- Inboard wall of a robot's closed drive unit. It carries one end of three wheel axles, and the drive motor.
- Datum: x from the middle axle, heights from the floor.
- Bearings 24 mm outside, 6 mm wide, at x = -155, 0 and 155, height 50; up to 600 N each. The wall must draw off them by hand.
- Motor carrier: 42 mm barrel at x = 155, height 99.8. It slides 2 mm up and down, is held by four M4 screws on 50 x 28 mm, and is drawn up by an M4 screw from above.
- Encoder: two M3 screws, 16 mm each side of the axle at x = -155.
- Two posts to the opposite wall: 10 mm pilots, M5, at x = ±193, height 79.
- Cable grommets for 20 mm holes: x = ±112, height 113.
- Floor at height 25, its ends rising at 60° from x = ±186; lid at 128; bulkheads at x = ±210. All screw to this wall, and so does the battery clamp, through the lid: two M4 at x = ±20.
- Batteries begin 10 mm inboard of the face towards the axles.
- 8 a year.

Three bearings, two pilots and a sliding motor must keep their places to each other, so I mill them all from one 6061 plate.

The plate is 8 mm thick. The bearing seats go in 6 mm deep, which leaves a 2 mm lip round a 20 mm hole to stop the outer rings. The seats are 24.01 mm, a push fit that draws off by hand. At 600 N the pressure is only 600 / (24 × 6) = 4 N/mm².

The motor's opening is a slot 42.4 mm wide and 46.4 mm high: the barrel, its 4 mm of travel and a little play. Above it stays a 5 mm bridge, with a clearance hole for the screw that draws the carrier up.

Floor, lid and bulkheads screw into threads in the wall's edges, so no brackets are needed. Three pockets, 5 mm deep, take out weight and leave a 3 mm web that lets no dust through. The carrier's flange has to close the motor's slot from the batteries' side. It is drawn 46 mm high, which leaves 2.2 mm of the slot open below with the carrier fully raised, so I ask the carrier's designer for 51.4 mm before it is made: at either end of the travel it then still laps the slot by 0.5 mm, and fully raised it stays 0.5 mm under the lid. The grommets' 16 mm bores let the encoder's plug through, but would stand open round its 3.5 mm lead. Each therefore gets a slit plug of closed-cell foam, 20 mm across, pressed in round the leads. Pockets, seats and pilots are all cut from the same face.

The part in build123d (millimetres):

```python
"""Inner wall, drawn lying flat: y is the height, and z runs from the batteries' face at 0 to the axles' face at 8."""

import math
from collections import namedtuple
from build123d import *

WHEEL_D = 100
AXLE_Z, AXLE_PITCH = WHEEL_D / 2, 155
AXLES = (-AXLE_PITCH, 0, AXLE_PITCH)
BEARING_D, BEARING_W, BEARING_LIP_D = 24, 6, 20  # 6901
INNER_SEAT_D = BEARING_D + 0.01
BODY_X, WALL_T = 210, 8
WALL_BOTTOM, WALL_TOP, WALL_FOOT_X, WALL_SLOPE, WALL_CORNER_R = 25, 128, 186, 60, 10
POCKET_DEPTH, POCKET_R = 5, 6
INNER_POCKETS = [(-183, -143, 74, 104), (-130, -20, 38, 98), (20, 122, 38, 98)]
END_POSTS = [(-193, 79), (193, 79)]
PILOT_D = 10
PILOT_L = 2
TAKE_UP = 2
FLOOR_SCREWS_X = (-120, -40, 40, 120)
LID_SCREWS_X = (-192, -80, 80, 192)
CLAMP_SCREW_X = 20
BULKHEAD_SCREWS_Z = (90, 108)
WIRE_HOLE = (112, 113)  # in line through both walls
LARGE_GROMMET = (20, 16)  # hole and bore; a slit foam plug closes the bore round its leads
MOTOR_REACH = 49.8
MOTOR_AT = (AXLE_PITCH, AXLE_Z + MOTOR_REACH)
CARRIER_D = 42
CARRIER_CLAMPS = (50, 28)
ENCODER_SCREW_R = 16
UP, DOWN = (0, 0, 1), (0, 0, -1)
RISE = (Align.CENTER, Align.CENTER, Align.MIN)
THREAD_PITCH = {2.5: 0.45, 3: 0.5, 4: 0.7, 5: 0.8, 6: 1}
CLEARANCE = {2.5: 2.9, 3: 3.4, 4: 4.5, 5: 5.5, 6: 6.6}
SUNK_HEAD = 2.24  # ISO 10642
Bore = namedtuple("Bore", "kind size at way depth")  # kind: plain or reamed (size is the diameter), clear, sunk, tap (through) or blind (tapped)


def bores(kind, size, points, z, depth=None, way=DOWN):
    """Holes that start at height z of a plate; without a depth they run down to its underside."""
    return [Bore(kind, size, Vector(x, y, z), Vector(way), depth or z) for x, y in points]


def edge_bores(kind, size, points, way, depth):
    return [Bore(kind, size, Vector(p), Vector(way), depth) for p in points]


def bore_diameter(hole):
    return CLEARANCE[hole.size] if hole.kind in ("clear", "sunk") else hole.size


def tap_drill_depth(hole):
    return hole.depth + 3 * THREAD_PITCH[hole.size]


def drill(holes):
    """Cuts the holes into the part that is being built."""
    for shape in dict.fromkeys((h.kind, h.size, h.depth) for h in holes):
        alike = [h for h in holes if (h.kind, h.size, h.depth) == shape]
        hole = alike[0]
        with Locations(*[Plane(h.at, z_dir=h.way) for h in alike]):
            Cylinder(bore_diameter(hole) / 2, hole.depth, align=RISE, mode=Mode.SUBTRACT)
            if hole.kind == "sunk":
                head = SUNK_HEAD * hole.size / 2
                Cone(head, 1, head - 1, align=RISE, mode=Mode.SUBTRACT)
            if hole.kind == "blind":
                Cylinder((hole.size - THREAD_PITCH[hole.size]) / 2, tap_drill_depth(hole), align=RISE, mode=Mode.SUBTRACT)


def span(x0, x1, y0, y1, radius=0, mode=Mode.ADD):
    """A rectangle between limits, in the sketch that is being built."""
    with Locations(((x0 + x1) / 2, (y0 + y1) / 2)):
        RectangleRounded(x1 - x0, y1 - y0, radius, mode=mode) if radius else Rectangle(x1 - x0, y1 - y0, mode=mode)


def corners(size, centre=(0, 0)):
    return [(centre[0] + i * size[0] / 2, centre[1] + j * size[1] / 2) for i in (-1, 1) for j in (-1, 1)]


def polar(radius, degrees, centre=(0, 0)):
    return centre[0] + radius * math.cos(math.radians(degrees)), centre[1] + radius * math.sin(math.radians(degrees))


def both_x(points):
    return [(s * x, y) for x, y in points for s in (-1, 1)]


def pair(centre, pitch, turn=0):
    return [polar(s * pitch / 2, turn, centre) for s in (-1, 1)]


def wall_outline():
    shoulder = WALL_BOTTOM + (BODY_X - WALL_FOOT_X) * math.tan(math.radians(WALL_SLOPE))
    with BuildSketch() as outline:
        Polygon((-WALL_FOOT_X, WALL_BOTTOM), (WALL_FOOT_X, WALL_BOTTOM), (BODY_X, shoulder), (BODY_X, WALL_TOP), (-BODY_X, WALL_TOP), (-BODY_X, shoulder), align=None)
        fillet(outline.vertices().group_by(Axis.Y)[0], WALL_CORNER_R)
    return outline.sketch


def wall_pockets(limits):
    with BuildSketch() as pockets:
        for pocket in limits:
            span(*pocket, POCKET_R)
    return pockets.sketch


def take_up_slots(points, width):
    with BuildSketch() as slots:
        with Locations(*points):
            SlotCenterToCenter(2 * TAKE_UP, width, rotation=90)
    return slots.sketch


AXLE_POINTS = [(x, AXLE_Z) for x in AXLES]
MOTOR_CLAMPS, MOTOR_OPENING = corners(CARRIER_CLAMPS, MOTOR_AT), CARRIER_D + 0.4  # the carrier's flange must be 51.4 high to cover the opening
ENCODER_SCREWS = pair(AXLE_POINTS[0], 2 * ENCODER_SCREW_R)
WIRE_HOLES = both_x([WIRE_HOLE])


def wall_seats(seat_d):
    return [
        *bores("plain", seat_d, AXLE_POINTS, WALL_T, BEARING_W),
        *bores("plain", BEARING_LIP_D, AXLE_POINTS, WALL_T),
        *bores("plain", PILOT_D, END_POSTS, WALL_T, PILOT_L + 0.3),  # the posts set the walls to each other
    ]


def wall_edge_holes(top):
    return [
        *edge_bores("blind", 3, [(x, WALL_BOTTOM, WALL_T / 2) for x in FLOOR_SCREWS_X], (0, 1, 0), 8),
        *edge_bores("blind", 4, [(x, WALL_TOP, WALL_T / 2) for x in top], (0, -1, 0), 10),
        *[h for s in (-1, 1) for h in edge_bores("blind", 4, [(s * BODY_X, z, WALL_T / 2) for z in BULKHEAD_SCREWS_Z], (-s, 0, 0), 12)],
    ]


INNER_WALL_EDGE_HOLES = [
    *wall_edge_holes((-CLAMP_SCREW_X, CLAMP_SCREW_X, *LID_SCREWS_X)),
    *edge_bores("clear", 4, [(MOTOR_AT[0], WALL_TOP, WALL_T / 2)], (0, -1, 0), WALL_TOP - MOTOR_AT[1] - CARRIER_D / 2),
]
INNER_WALL_HOLES = [
    *bores("sunk", 5, END_POSTS, 0, WALL_T, UP),
    *bores("sunk", 3, ENCODER_SCREWS, 0, WALL_T, UP),
    *bores("tap", 4, MOTOR_CLAMPS, WALL_T),
]

with BuildPart() as wall:
    extrude(wall_outline(), amount=WALL_T)
    extrude(Pos(0, 0, WALL_T) * wall_pockets(INNER_POCKETS), amount=-POCKET_DEPTH, mode=Mode.SUBTRACT)
    extrude(take_up_slots([MOTOR_AT], MOTOR_OPENING), amount=WALL_T, mode=Mode.SUBTRACT)
    drill(wall_seats(INNER_SEAT_D) + bores("plain", LARGE_GROMMET[0], WIRE_HOLES, WALL_T) + INNER_WALL_HOLES + INNER_WALL_EDGE_HOLES)
    chamfer([e for e in wall.edges().filter_by(GeomType.CIRCLE).group_by(Axis.Z)[-1] if round(2 * e.radius, 1) in (BEARING_D, PILOT_D)], 0.3)

result = wall.part
```
